A robot's tyre is a hollow rubber ring, 81.6 mm in diameter and 15 mm wide, and needs a wheel body to sit on. Its two beads have a free bore of 59 mm; each is 2.3 mm wide, and their outer faces are 13.6 mm apart. The wheel slides on to a cross axle, 4.75 mm over 1.86 mm ribs, which reaches 14 mm outboard of the wheel's middle plane; a bush on the axle ends 4.1 mm inboard of it. Each wheel carries about 3 N, turns at 123 rpm and must pass on 150 mN m at stall without the tyre slipping or walking off. Students fit tyre and wheel by hand, without glue, and 80,000 wheels are made a year.

Without glue, the stretched rubber has to carry the torque. The seat is 60 mm across, so the 59 mm beads stretch by 1.7% and grip; they must pass on 150 / 30 = 5 N, which is to be tested. A ridge 1 mm high and 9 mm wide fills the space between the beads and keeps them from walking sideways.

The body is ABS, parted in its middle plane. The rim wall is 1.2 to 1.3 mm thick under the beads and 2.2 to 2.4 mm under the ridge; the six spokes are 2 mm thick and the disc round the hub 1.6 mm. So the ridge cools last and may sink slightly, which does no harm between the beads. The whole is far lighter than a solid wheel.

The hub is 7.8 mm long and ends 0.2 mm short of the bush. At stall each axle rib presses with 150 / (4 × 1.56) = 24 N on the cross hole's 2 mm land. Its flank is 1.25 mm wide there, so that is about 10 MPa. Six round holes lie 8 mm from the axis.

The part in CadQuery (millimetres):

```python
"""Rim."""

import math
import cadquery as cq

PITCH = 8
PLAY = 0.1
UNIT = PITCH - 2 * PLAY
HOLE_D = 4.95
AXLE_D = 4.75
AXLE_RIB = 1.86
CROSS_D, CROSS_RIB, CROSS_LAND, CROSS_EASE, CROSS_FLARE = AXLE_D - 0.02, AXLE_RIB - 0.02, 2.0, (0.3, 0.03), 0.09
DRAFT = 0.6
SLOPE = math.tan(math.radians(DRAFT))
HUB_D = 7.0
GEAR_WEB = 1.6
TYRE_WALL = 2.3
RIM_R, RIM_W, RIM_WALL, RIDGE_H = 30, 13.6, 1.4, 1.0
SPOKES, SPOKE_W, SPOKE_H, HUB_DISC_R = 6, 2.0, 5.6, 12


def cross(z, d=CROSS_D, rib=CROSS_RIB):
    r, h = d / 2, rib / 2
    tip = math.sqrt(r**2 - h**2)
    return (
        cq.Workplane("XY", origin=(0, 0, z))
        .moveTo(tip, -h)
        .threePointArc((r, 0), (tip, h))
        .lineTo(h, h)
        .lineTo(h, tip)
        .threePointArc((0, r), (-h, tip))
        .lineTo(-h, h)
        .lineTo(-tip, h)
        .threePointArc((-r, 0), (-tip, -h))
        .lineTo(-h, -h)
        .lineTo(-h, -tip)
        .threePointArc((0, -r), (h, -tip))
        .lineTo(h, -h)
        .close()
    )


def turned(points):
    """A body of revolution about z from (radius, z) corners."""
    return cq.Workplane("XZ").polyline(points).close().revolve(360, (0, 0, 0), (0, 1, 0))


def flared_cross(*levels):
    """A cross along z through (z, how much wider than its land it is there)."""
    wires = [cross(z, CROSS_D + more, CROSS_RIB + more).val() for z, more in levels]
    return cq.Workplane(obj=cq.Solid.makeLoft(wires, True))


def cross_mouth(z, way):
    """The lead-in of a cross hole that opens toward way at z."""
    r = CROSS_D / 2
    return turned([(0, z - way * 0.6), (r - 1.1, z - way * 0.6), (r - 0.5, z), (0, z)])


def cross_hole(length):
    """A cross hole along z: it grips in its middle and widens toward both faces."""
    end = length / 2
    half = [(CROSS_LAND / 2, 0), (CROSS_LAND / 2 + CROSS_EASE[0], CROSS_EASE[1]), (end, CROSS_FLARE)]
    return (
        flared_cross(*[(-z, more) for z, more in half[::-1]], *half)
        .union(cross_mouth(end, 1))
        .union(cross_mouth(-end, -1))
    )


def hub(height=UNIT, d=HUB_D):
    r, end = d / 2, height / 2
    return turned([(0, -end), (r - end * SLOPE, -end), (r, 0), (r - end * SLOPE, end), (0, end)])


def around(body):
    """The body repeated on the circle of holes."""
    shape = body.val()
    return cq.Workplane("XY").polarArray(PITCH, 0, 360, SPOKES).eachpoint(lambda loc: shape.moved(loc))


edge, ridge, inner, bore = RIM_W / 2, RIM_W / 2 - TYRE_WALL, RIM_R - RIM_WALL, HOLE_D / 2
half = [(RIM_R + RIDGE_H - 0.1, ridge), (RIM_R, ridge), (RIM_R, edge), (inner + 0.2, edge)]
spokes = cq.Workplane("XY").polarArray((inner + 0.4 + PITCH + 3) / 2, 0, 360, SPOKES)
spoke_l = inner + 0.4 - PITCH - 3
holes = around(
    turned([(0, -edge), (bore + edge * SLOPE, -edge), (bore, 0), (bore + edge * SLOPE, edge), (0, edge)])
)

result = (
    turned([(RIM_R + RIDGE_H, 0), *half, (inner, 0), *[(r, -z) for r, z in half[::-1]]])
    .union(cq.Workplane("XY").circle(HUB_DISC_R).extrude(GEAR_WEB / 2, both=True))
    .union(hub())
    .union(spokes.box(spoke_l, SPOKE_W, SPOKE_H, combine=False))
    .union(spokes.box(spoke_l, 3 * SPOKE_W, GEAR_WEB, combine=False))
    .union(around(hub(SPOKE_H)))
    .cut(holes)
    .cut(cross_hole(UNIT))
)
```
